- Carries a drive round a right angle, 1:1, inside a robot's wrist. Four work in each robot as two meshing pairs, so 4,000 a year.
- Datum z = 0: the crossing of the two shaft axes; the gear sits toward −z.
- Behind it, at z = −34, lies a shim or spacer of Ø24 on a Ø17 seat.
- Shaft end: involute spline, 22 teeth, module 0.7, pressure angle 20° (not the usual 30°), Ø16.4 over the tips, from z = −18 to −26, with a neck behind it and an M6 thread in the end. An 18 mm washer draws the gear back.
- From z = −34 to −27 the gear may stand in a Ø50 recess.
- 10 N m, peaks of 25, at 2,000 rpm in grease.
- The mesh is set by shims.

Both gears of a pair are the same, so one part number serves all four places. Twenty teeth of module 2.5 give a pitch diameter of 50, and a face of 9 mm leaves room for the washer in front of the toe. At the peak the force at mid-face is 25 / 0.0218 = 1,150 N, about 170 MPa at the root, within reach of case-hardened 16MnCr5.

The blank is turned, the straight teeth are milled gap by gap, and the spline is broached right through. The body behind the teeth is Ø44, clear of the Ø50 recess.

Shims only work against a true face. The back therefore has a raised ring, Ø26 and 1 mm high, which is ground after hardening. The toe ends at z = −17.6, just beyond the shaft's end, so the washer pulls on the gear and not on the shaft.

The part in FreeCAD (millimetres):

```python
"""Mitre gear."""

import FreeCAD as App
import Part
from FreeCAD import Vector
import math


class Gear:
    def __init__(self, module, teeth, wide):
        self.module, self.teeth, self.wide = module, teeth, wide


class Splining:
    def __init__(self, module, teeth):
        self.module, self.teeth = module, teeth


Z = Vector(0, 0, 1)
MITRE = Gear(2.5, 20, 9)
MITRE_BACK = 34
BACKLASH = 0.1
SPLINES = {"mitre": Splining(0.7, 22)}
SMALL_EDGE = 0.3


def spaced(count, first=0):
    return tuple(first + k * 360 / count for k in range(count))


def polar(r, angle):
    return r * math.cos(math.radians(angle)), r * math.sin(math.radians(angle))


def prism(points, start, end):
    corners = [Vector(x, y, start) for x, y in points]
    return Part.Face(Part.makePolygon(corners + corners[:1])).extrude(Z * (end - start))


def turned(profile):
    """Revolves a profile of (radius, place along the axis)."""
    corners = [Vector(-r, 0, z) for r, z in profile]
    return Part.Face(Part.makePolygon(corners + corners[:1])).revolve(Vector(0, 0, 0), Z, 360)


def involute(pitch_r, half_thick, r):
    """Half the angle that a 20 degree tooth spans at radius r."""
    base = pitch_r * math.cos(math.radians(20))
    roll = [math.tan(a) - a for a in (math.acos(base / pitch_r), math.acos(min(base / r, 1)))]
    return half_thick / pitch_r + roll[0] - roll[1]


def spline_bore(spline):
    return round(2 * spline.module * (spline.teeth - 1.4)) / 2


def spline_section(spline):
    """The outline of the broach for a spline's hub; a tooth of the shaft stands on +x."""
    pitch_r = spline.module * spline.teeth / 2
    flank = [(r, math.degrees(involute(pitch_r, math.pi * spline.module / 4, r))) for r in (pitch_r + k * spline.module for k in (-0.8, -0.3, 0.3, 1))]
    return [polar(r, middle + side * half) for middle in spaced(spline.teeth) for side in (-1, 1) for r, half in flank[::-side]]


def on_cone(gear, mate, height, share=1):
    """Radius and z of the point that stands height above a bevel gear's pitch cone; share is 1 at the heel. The apex is the origin."""
    cone = math.atan2(gear.teeth, mate.teeth)
    return share * (gear.module * gear.teeth / 2 + height * math.cos(cone)), share * (height * math.sin(cone) - gear.module * mate.teeth / 2)


def toe_share(gear, mate):
    return 1 - 2 * gear.wide / (gear.module * math.hypot(gear.teeth, mate.teeth))


def bevel_rim(gear, mate):
    """The toothed part of a bevel blank with stub teeth, from under the heel to the toe's tip."""
    return [on_cone(gear, mate, -1.6 * gear.module), on_cone(gear, mate, 0.8 * gear.module), on_cone(gear, mate, 0.8 * gear.module, toe_share(gear, mate))]


def bevel_flank(gear, mate, count=7):
    """Points from root to tip on one flank of the gap on +x, at the heel."""
    back_r = gear.module * gear.teeth / 2 / math.cos(math.atan2(gear.teeth, mate.teeth))
    points = []
    for k in range(count):
        r = back_r + gear.module * (2 * k / (count - 1) - 1)
        angle = math.pi * gear.module / 2 / back_r - involute(back_r, math.pi * gear.module / 4 - BACKLASH / 2, r)
        radius, z = on_cone(gear, mate, r * math.cos(angle) - back_r)
        points.append(Vector(radius, r * math.sin(angle), z))
    return points


def curve_through(points):
    curve = Part.BSplineCurve()
    curve.interpolate(points)
    return curve.toShape()


def bevel_teeth(blank, gear, mate):
    """Cuts straight bevel teeth into a blank; a tooth stands on +x."""
    sections = []
    for share in (toe_share(gear, mate) - 0.2, 1.15):
        flank = [p * share for p in bevel_flank(gear, mate)]
        other = [Vector(p.x, -p.y, p.z) for p in flank]
        sections.append(Part.Wire([
            curve_through(flank),
            Part.LineSegment(flank[-1], other[-1]).toShape(),
            curve_through(other[::-1]),
            Part.LineSegment(other[0], flank[0]).toShape(),
        ]))
    gap = Part.makeLoft(sections, True, True)
    return blank.cut([gap.rotated(Vector(0, 0, 0), Z, angle) for angle in spaced(gear.teeth, 180 / gear.teeth)])


def mouth(d, z, way, edge):
    """The chamfered mouth of a bore at z, from the face inward; way is +1 if the bore runs toward +z."""
    return [(d / 2 + edge, z), (d / 2, z + way * edge)]


MITRE_RIM = bevel_rim(MITRE, MITRE)
MITRE_TOE = MITRE_RIM[2][1]
MITRE_BORE = spline_bore(SPLINES["mitre"])
MITRE_PROFILE = [
    (13, -MITRE_BACK), (13, 1 - MITRE_BACK), (MITRE_RIM[0][0], 1 - MITRE_BACK), *MITRE_RIM, *mouth(MITRE_BORE, MITRE_TOE, -1, SMALL_EDGE), *mouth(MITRE_BORE, -MITRE_BACK, 1, SMALL_EDGE)[::-1],
]


def make_mitre_gear():
    gear = turned(MITRE_PROFILE)
    gear = bevel_teeth(gear, MITRE, MITRE).removeSplitter()
    gear = gear.cut(prism(spline_section(SPLINES["mitre"]), -MITRE_BACK, 0))
    return gear.removeSplitter()


result = make_mitre_gear()
Part.show(result)
```
